The filter box of an underwater crawler needs a cover through which the crew can see the catch, 20 a year, with no more than €2,000 for tooling. From the box's centre, the rim is 550 x 424 mm outside and 24 mm wide, with 20 M5 threads on a rectangle of 528 x 402 mm at pitches of 88 and 100.5 mm, the middle one at the rear set 30 mm to the right, seen from the front, so the cover fits one way round; headed sleeves of 7.5 mm diameter pass the cover and set its gasket. A 2 kg sensor pod hangs centred under the top, 208 mm across and 86 mm deep, on eight M5 on a 198 mm circle with the rear hole set 8° round to the left, also seen from the front, clear of filters that rise nearly to the rim; pump suction is 13 kPa, 35 with the inlets blocked, and trapped air must escape at launch.

Clear, tough and cheap to tool at 20 a year: polycarbonate sheet, vacuum-formed over a male tool, trimmed and drilled in a jig.

At 35 kPa the cover is pressed down with about 6 kN over its 482 x 356 mm opening. A flat sheet would sag, so the walls slope up 96 mm to a nearly round top 224 mm across. The slope stiffens the cover, frees it from the tool and lifts the pod over the filters. The wall is 4 mm nominal. I estimate 30 MPa with blocked inlets, to be tested, because forming thins the sheet.

The rim holes are 8.5 mm, 1 mm over the sleeves, so the plastic can move with heat. Four 4 mm holes at the edge of the top, just outside the pod, let the air out at the highest point.

CAD program (build123d, mm):

```python
"""Lid. Seen from the front, x to the right, y to the rear, z up; its flange lies on the gasket at z = 0."""

from math import hypot
from build123d import *

BOX_W = 506
BOX_L = 380
RIM_W = 22
LIMITER_D = 7.5
LID_T, LID_RISE, LID_TOP, LID_TOP_R, LID_BASE_R, LID_BLEND = 4, 96, 224, 106, 25, 6
LID_KEY, NAV_KEY = 30, 8  # one screw of each ring stands so far off its pitch (mm, degrees), so lid and pod fit one way round
VENT_D, VENT_PCD = 4, 218  # four holes at the lid's highest point let the air out as it is launched
NAV_PCD = 198
FLIP = Rot(180, 0, 0)
FROM_TOP = (Align.CENTER, Align.CENTER, Align.MAX)


def circle(pcd, z, count, start=0, down=False):
    return [Rot(0, 0, start + 360 * k / count) * Pos(pcd / 2, 0, z) * (FLIP if down else Pos()) for k in range(count)]


def each(frames, places):
    return [frame * place for frame in frames for place in places]


def sunk(places, depth):
    return each(places, [Pos(0, 0, -depth)])


def holes(places, d, depth):
    with Locations(*sunk(places, -0.2)):
        Cylinder(d / 2, depth + 0.2, align=FROM_TOP, mode=Mode.SUBTRACT)


RIM_HOLES = [Pos(a * (BOX_W + RIM_W) / 6 + LID_KEY * ((a, b) == (0, 2)), b * (BOX_L + RIM_W) / 4, 0) for a in range(-3, 4) for b in range(-2, 3) if abs(a) == 3 or abs(b) == 2]
NAV_HOLES = [Rot(0, 0, NAV_KEY * (k == 2)) * hole for k, hole in enumerate(circle(NAV_PCD, 0, 8))]


def lid_form(t, margin=0):
    """The lid's inside (t = 0) or its outside, as a solid on a base that reaches margin past the flange."""
    base = (BOX_W - 24, BOX_L - 24)
    grow = [2 * t * (hypot((b - LID_TOP) / 2, LID_RISE) - (b - LID_TOP) / 2) / LID_RISE for b in base]
    with BuildPart() as form:
        with BuildSketch(Plane.XY.offset(t)):
            RectangleRounded(base[0] + grow[0], base[1] + grow[1], LID_BASE_R + min(grow) / 2)
        with BuildSketch(Plane.XY.offset(LID_RISE + t)):
            RectangleRounded(LID_TOP + grow[0], LID_TOP + grow[1], LID_TOP_R + min(grow) / 2)
        loft(ruled=True)
        with BuildSketch(Plane.XY.offset(t)):
            RectangleRounded(BOX_W + 2 * (RIM_W + margin), BOX_L + 2 * (RIM_W + margin), RIM_W / 2)
        extrude(amount=-LID_T - 5)
        fillet(form.faces().sort_by(Axis.Z)[-1].edges(), LID_BLEND + t)
        flange = form.faces().filter_by(Plane.XY).sort_by(Axis.Z)[1]
        fillet(flange.inner_wires()[0].edges(), LID_BLEND + LID_T - t)
    return form.part


with BuildPart() as lid:
    add(lid_form(LID_T))
    add(lid_form(0, 10), mode=Mode.SUBTRACT)
    holes(sunk(RIM_HOLES, -LID_T), LIMITER_D + 1, LID_T)
    holes(sunk(NAV_HOLES, -LID_RISE - LID_T), 6, LID_T)
    holes(circle(VENT_PCD, LID_RISE + LID_T, 4, 45), VENT_D, LID_T + 1)

result = lid.part
```
